This part joins a rover's arm to the spindle that swings it. Datum: the spindle's axis, with X pointing forward along the arm.
- Below: a flat seat 76 mm across, over four M6 threads on a 60 mm circle, at 45° to X, and a centring spigot of 39.96 mm that stands 4.5 mm up.
- Above: two upright cheeks of 6061 aluminium, 5 mm thick, inner faces 64 mm apart, symmetrical about X. Their feet run from X = -97 to 142. Each has two tabs 24 mm long and 4.5 mm deep, centred at X = -65 and 110. The cheeks never come off.
- Worst load: 100 Nm of tipping and 115 N downward, with the arm stretched out.
- Everything must swing inside a radius of 165 mm.
- One a year, used outdoors in sand.

A flat plate is enough, since the cheeks give the height and the stiffness. I laser cut it from 5 mm 6061, the same alloy and thickness as the cheeks, so the welds join equal sections.

Four slots of 24.2 x 5.2 mm take the tabs. They set the cheeks' place before welding, and the tabs end 0.5 mm short of the underside. The plate runs from X = -105 to 150 and is 92 mm wide, which leaves 8 mm beyond the feet at each end and 9 mm outside each cheek for the weld. With corners of 10 mm radius it swings in 155 mm.

The 40.2 mm bore slips over the spigot. The four 6.6 mm holes lie 42.4 mm apart along X, so 100 Nm puts about 1.2 kN on each of the two loaded screws, which M6 carries easily. A window of 50 x 40 mm between the cheeks saves 26 g.

The model, in build123d:

```python
"""Turntable. X points forward, to the shoulder."""

import math
from build123d import *

SPINDLE_D = 40
SPINDLE_PCD = 60
ARM_T = 5
TURNTABLE_X, TURNTABLE_HALF, CHEEK_TABS, TAB_L = (-105, 150), 46, (-65, 110), 24
CHEEK_GAP = 64
CLEAR = {3: 3.4, 4: 4.5, 5: 5.5, 6: 6.6}
UP = (0, 0, 1)
BOTTOM = (Align.CENTER, Align.CENTER, Align.MIN)


def sin(a):
    return math.sin(math.radians(a))


def cos(a):
    return math.cos(math.radians(a))


def polar(r, a):
    return r * cos(a), r * sin(a)


def circle_of(pcd, count, start=45):
    return [polar(pcd / 2, start + k * 360 / count) for k in range(count)]


def facing(at, way):
    """The place at a point whose Z looks that way."""
    return Plane(origin=at, z_dir=way).location


def rod(d, at, along, length, mode=Mode.ADD):
    with Locations(facing(at, along)):
        Cylinder(d / 2, length, align=BOTTOM, mode=mode)


def block(xs, ys, zs, mode=Mode.ADD):
    with Locations((min(xs), min(ys), min(zs))):
        Box(*(abs(b - a) for a, b in (xs, ys, zs)), align=Align.MIN, mode=mode)


def belt(*circles):
    """The face inside a band laid anticlockwise round (x, y, radius): no radius is a corner, a negative one a hollow."""
    circles = [(Vector(c[:2]), c[2] if len(c) > 2 else 0) for c in circles]
    pairs = list(zip(circles, circles[1:] + circles[:1]))
    normals = [math.degrees(math.atan2((b - a).Y, (b - a).X) - math.acos((ra - rb) / (b - a).length)) for (a, ra), (b, rb) in pairs]
    edges = []
    for ((a, ra), (b, rb)), come, go in zip(pairs, normals[-1:] + normals[:-1], normals):
        turn = (go - come) % 360 if ra > 0 else -((come - go) % 360)
        if ra and 0.01 < abs(turn) < 359.99:
            edges.append(Edge.make_three_point_arc(*(a + Vector(polar(ra, come + turn * k)) for k in (0, 0.5, 1))))
        edges.append(Edge.make_line(a + Vector(polar(ra, go)), b + Vector(polar(rb, go))))
    return Face(Wire(edges))


def oblong(xs, ys, r):
    return belt((xs[0] + r, ys[0] + r, r), (xs[1] - r, ys[0] + r, r), (xs[1] - r, ys[1] - r, r), (xs[0] + r, ys[1] - r, r))


def plate(face, t, z=0, mode=Mode.ADD):
    extrude(Pos(0, 0, z) * face, t, dir=UP, mode=mode)


def cut_holes(d, places, t):
    """Round holes through a plate, cut with its outline."""
    for x, y in places:
        rod(d, (x, y, 0), UP, t, Mode.SUBTRACT)


with BuildPart() as p:
    plate(oblong(TURNTABLE_X, (-TURNTABLE_HALF, TURNTABLE_HALF), 10), ARM_T)
    cut_holes(SPINDLE_D + 0.2, [(0, 0)], ARM_T)
    cut_holes(CLEAR[6], circle_of(SPINDLE_PCD, 4), ARM_T)
    plate(oblong((84, 134), (-20, 20), 8), ARM_T, mode=Mode.SUBTRACT)
    for s in (-1, 1):
        for x in CHEEK_TABS:
            block((x - TAB_L / 2 - 0.1, x + TAB_L / 2 + 0.1), (s * (CHEEK_GAP / 2 - 0.1), s * (CHEEK_GAP / 2 + ARM_T + 0.1)), (0, ARM_T), Mode.SUBTRACT)

result = p.part
```
